- Marks the front of a classroom robot car, seen from across a room, and meets a flat wall before the body does.
- Sits on a bare 1 mm stainless panel that leans 21° from upright, top edge forward. Datum: the centre of its 6.6 mm hole.
- The panel's top fold stands 4.6 mm further forward than the datum.
- The panel is flat for 12 mm all round.
- An M6 x 12 socket screw, head 10 mm across and 6 high, passes through to a nut up to 8 mm tall. The head must not stand out.
- Impact: the laden car brings 0.46 J at full speed, shared by two.
- Touched by pupils; dry rooms.
- 4,000 a year.

To touch first, the fitting has to reach more than 4.6 mm ahead of its hole. On the leaning panel a 7 mm height with a 12 mm flat top reaches about 8.7 mm, so it leads the fold by 4 mm.

I turn it from 6061 bar and anodise it gold, which shows against bare metal. The base is 18 mm across, inside the flat. A 10.4 mm counterbore, 6 mm deep, sinks the screw head flush and leaves a 1 mm floor to clamp on. That leaves 10 mm of screw behind the sheet for the nut.

Six scallops are milled round the dome for looks. They stop 6.2 mm from the axis, so 1 mm of wall remains to the counterbore; the rim at the top is 0.8 mm. Tumbling takes off the burrs. How the fitting and panel stand repeated impacts has to be tested.

The model, in OpenSCAD:

```openscad
// Nose fitting.

$fn = 96;

M6_CLEAR = 6.6;
FITTING_D = 18;
FITTING_H = 7;
FITTING_BAND_H = 2;
FITTING_DOME_D = 17.2;
FITTING_TOP_D = 12;
FITTING_DOME_R = 10;
FITTING_BORE = 10.4;
FITTING_FLOOR = 1;
SCALLOPS = 6;
SCALLOP_D = 4;
SCALLOP_R = 8.2;
SCALLOP_Z = 3;

eps = 0.01;

// Points of the arc of radius r from a to b, counterclockwise, the short way round
function arc(a, b, r, steps = 24) =
    let (
        d = b - a,
        h = sqrt(r * r - d * d / 4),
        c = (a + b) / 2 + h / norm(d) * [-d.y, d.x],
        start = atan2(a.y - c.y, a.x - c.x),
        sweep = 2 * asin(norm(d) / 2 / r)
    )
    [for (i = [0 : steps])
        c + r * [cos(start + sweep * i / steps), sin(start + sweep * i / steps)]];

module profile() {
    dome = arc([FITTING_DOME_D / 2, FITTING_BAND_H], [FITTING_TOP_D / 2, FITTING_H], FITTING_DOME_R);
    polygon(concat(
        [[0, FITTING_H], [0, 0], [FITTING_D / 2, 0], [FITTING_D / 2, FITTING_BAND_H]],
        dome
    ));
}

module fitting() {
    difference() {
        rotate_extrude() profile();

        // takes an ISO 4762 M6 head flush
        translate([0, 0, -eps])
            cylinder(d = M6_CLEAR, h = FITTING_H + 2 * eps);
        translate([0, 0, FITTING_FLOOR])
            cylinder(d = FITTING_BORE, h = FITTING_H - FITTING_FLOOR + eps);

        for (i = [0 : SCALLOPS - 1])
            rotate([0, 0, i * 360 / SCALLOPS])
                translate([SCALLOP_R, 0, SCALLOP_Z])
                    cylinder(d = SCALLOP_D, h = FITTING_H);
    }
}

fitting();
```
